In a siphon coffee maker this part seals a glass funnel into the flask below it, against steam at 2 kPa and 100 °C. With the funnel's flat underside as datum, a 17 mm glass stem runs down through it, with a 1.5 mm fillet where they join; the flask's mouth is 11.9 mm down, its bore 27.8 mm there and narrowing at 1:14 on the radius to 25.2 mm at 30 mm, then straight. Blown necks vary in size and can be slightly oval, the user seats the funnel with 20 N and rocks it free by hand, and the part must stay on the stem and be fit for food; 50,000 a year.

Silicone takes the heat, suits food and stretches, so it is compression moulded in one piece. The bore is 16 mm: on the 17 mm stem it stretches 6% and grips without glue. Its top edge is rounded 2 mm to clear the glass fillet.

The flask's taper does the sealing. Below a 7.5 mm head, the solid plug narrows from 27.8 to 25.9 mm. These are free sizes; on the stem it swells about 0.3 mm a side and then matches the neck's slope. The head stays 4.4 mm above the mouth, so in a wide neck the plug can sink further, worth 4.4 / 14 = 0.3 mm of radius.

An oval neck would leak past a solid wedge. The last 10 mm is therefore a free lip, thinning from 2.2 to 1.2 mm and standing clear of the stem. At 25.9 mm in the 25.2 mm bore its tip is about 0.3 mm a side tight, and it bends to follow the glass.

CAD program (OpenSCAD, mm):

```openscad
// Gasket. Drawn free. On the stem its plug swells 0.3 a side, and then lies on the neck's taper at this depth.

$fn = 96;

EDGE = 0.5;
NECK_BORE_R = 12.6;
FUNNEL_Z = 225;
STEM_R = 8.5;
GASKET_R = 18.5;
GASKET_HEAD = 7.5;
GASKET_L = 31;
GASKET_BORE_R = 8;
TAPER_Z = 195;  // from here up the neck's bore widens, and the solid plug wedges in it
TAPER_SLOPE = 1 / 14;
SEAL_LIP_H = 10;  // the plug ends in a straight lip, which gives in the neck and seals it if it is out of round
SEAL_LIP_ROOT = 2.2;
SEAL_LIP_T = 1.2;

function unit(v) = v / norm(v);

// The arc of a radius that rounds corner b between a and c.
function fillet(a, b, c, radius) =
    let (
        u = unit(a - b),
        v = unit(c - b),
        half = acos(u * v) / 2,
        centre = b + unit(u + v) * radius / sin(half),
        start = b + u * radius / tan(half) - centre,
        from = atan2(start.y, start.x),
        turn = -sign(cross(u, v)) * (180 - 2 * half),
        steps = ceil($fn * abs(turn) / 360)
    )
    [for (i = [0:steps]) centre + radius * [cos(from + turn * i / steps), sin(from + turn * i / steps)]];

// A polygon through corners [u, v] or [u, v, radius].
module outline(corners) {
    n = len(corners);
    points = [for (c = corners) [c[0], c[1]]];
    polygon([
        for (i = [0:n - 1])
            each len(corners[i]) == 3
                ? fillet(points[(i + n - 1) % n], points[i], points[(i + 1) % n], corners[i][2])
                : [points[i]]
    ]);
}

// A solid about Z from a section [r, z].
module revolved(corners) {
    rotate_extrude() outline(corners);
}

function taper_r(z) = NECK_BORE_R + (z - TAPER_Z) * TAPER_SLOPE;

// The plug's free radius at a height z below the funnel.
function plug_r(z) = sqrt(pow(taper_r(FUNNEL_Z + z), 2) - pow(STEM_R, 2) + pow(GASKET_BORE_R, 2));

root = SEAL_LIP_H - GASKET_L;
top_r = plug_r(-GASKET_HEAD);
lip_r = plug_r(root);

outside = [
    [GASKET_R, 0, EDGE],
    [GASKET_R - 1.2, -GASKET_HEAD, 2],
    [top_r, -GASKET_HEAD, EDGE],
    [lip_r, root],
    [lip_r, -GASKET_L, EDGE]
];
inside = [
    [lip_r - SEAL_LIP_T, -GASKET_L, EDGE],
    [lip_r - SEAL_LIP_ROOT, root, 1.5],
    [GASKET_BORE_R, root, EDGE],
    [GASKET_BORE_R, 0, 2]
];

revolved(concat(outside, inside));
```
